Background: this panel closes the underside of a drinks cabinet and bolts it to a metal stand.

- It fits between two sides 764 mm apart. Finished depth is 478 mm, including a 1 mm strip on the front edge.
- Each side has five 8 mm dowel holes, 12 deep, 9 mm above the panel's underside, at 58, 154, 250, 346 and 442 mm from the rear. Dowels are 30 long.
- A 9 mm back lies 15 to 24 mm from the rear edge and reaches 11.5 mm below the panel's upper face. Its 3 x 25 screws are 6 mm below that face, at the middle and 280 mm either side.
- The stand has four bolt holes, 337 mm either side of the middle, 63 and 437 mm from the rear. M6 bolts stand 11.4 mm above it. The case must come off again.
- A glass floor and bottles put 291 N on top. The stand supports the front and rear edges and the two sides.
- Annual need: 150.

With support on all four edges, 291 N is a light load, and the joints set the thickness. Veneered plywood of 18 mm gives dowel holes in the middle of the end grain with 5 mm of board on each side. They are 20 mm deep, so a 30 mm dowel has 2 mm to spare.

Wood screws would wear their holes if the case came off the stand more than once, so the underside takes M6 threaded inserts. Their pilots are 9 mm across and 14 mm deep: room for a 12 mm insert, with 4 mm left under the upper face.

At the rear, a 24 x 12 mm rebate in the upper face takes the back. The 6 mm left below it lies on the stand and hides the back's lower edge. Three 2.1 mm pilots, 17 mm deep, enter the shoulder. The panel is routed, and its edge holes are drilled in a jig.

The part in CadQuery (millimetres):

```python
"""Bottom. The upper face is z = 0, the underside z = -18, and the rear edge y = 250."""

import cadquery as cq

WIDTH = 800
DEPTH = 500
FRONT, REAR = -DEPTH / 2, DEPTH / 2
TUBE = 18
BOLT_IN = 45
BOLT_X, BOLT_Y = WIDTH / 2 - TUBE - BOLT_IN, REAR - TUBE - BOLT_IN
DOOR_T = 18
LEATHER = 1  # thickness of the leather on the doors' fronts
LIPPING = 1
BUFFER_H = 3
DOOR_EDGE = DOOR_T + LEATHER
DOOR_BACK = FRONT + DOOR_EDGE
BOARD = 18  # the board with its veneers
REBATE = 12
REBATE_W = 24
DOWEL_D = 8
DOWEL_PITCH = 96
DOWELS = 5
DOWEL_IN_END = 20
INSERT_PILOT = 9
INSERT_DEPTH = 14
BACK_PILOT = 2.1
BACK_PILOT_DEPTH = 17
BACK_ROW = [-280, 0, 280]  # the screws along each edge of the back
INNER_W = WIDTH - 2 * BOARD
CASE_FRONT = DOOR_BACK + BUFFER_H
BOARD_D, SHOULDER = REAR - CASE_FRONT - LIPPING, REAR - REBATE_W
DOWEL_Y = [(i - (DOWELS - 1) / 2) * DOWEL_PITCH for i in range(DOWELS)]

panel = cq.Workplane("XY", origin=(0, REAR - BOARD_D / 2, -BOARD / 2)).box(INNER_W, BOARD_D, BOARD)
rebate = cq.Workplane("XY", origin=(0, REAR - REBATE_W / 2, -REBATE / 2)).box(INNER_W, REBATE_W, REBATE)
bottom = panel.cut(rebate)

# dowel holes in both ends
for s in (1, -1):
    dowels = (
        cq.Workplane("YZ", origin=(s * INNER_W / 2, 0, -BOARD / 2))
        .pushPoints([(y, 0) for y in DOWEL_Y])
        .circle(DOWEL_D / 2)
        .extrude(-s * DOWEL_IN_END)
    )
    bottom = bottom.cut(dowels)

# rebate pilots
back_pilots = (
    cq.Workplane("XZ", origin=(0, SHOULDER, -REBATE / 2))
    .pushPoints([(x, 0) for x in BACK_ROW])
    .circle(BACK_PILOT / 2)
    .extrude(BACK_PILOT_DEPTH)
)
bottom = bottom.cut(back_pilots)

# insert pilots, from below
inserts = (
    cq.Workplane("XY", origin=(0, 0, -BOARD))
    .rarray(2 * BOLT_X, 2 * BOLT_Y, 2, 2)
    .circle(INSERT_PILOT / 2)
    .extrude(INSERT_DEPTH)
)
bottom = bottom.cut(inserts)

result = bottom
```
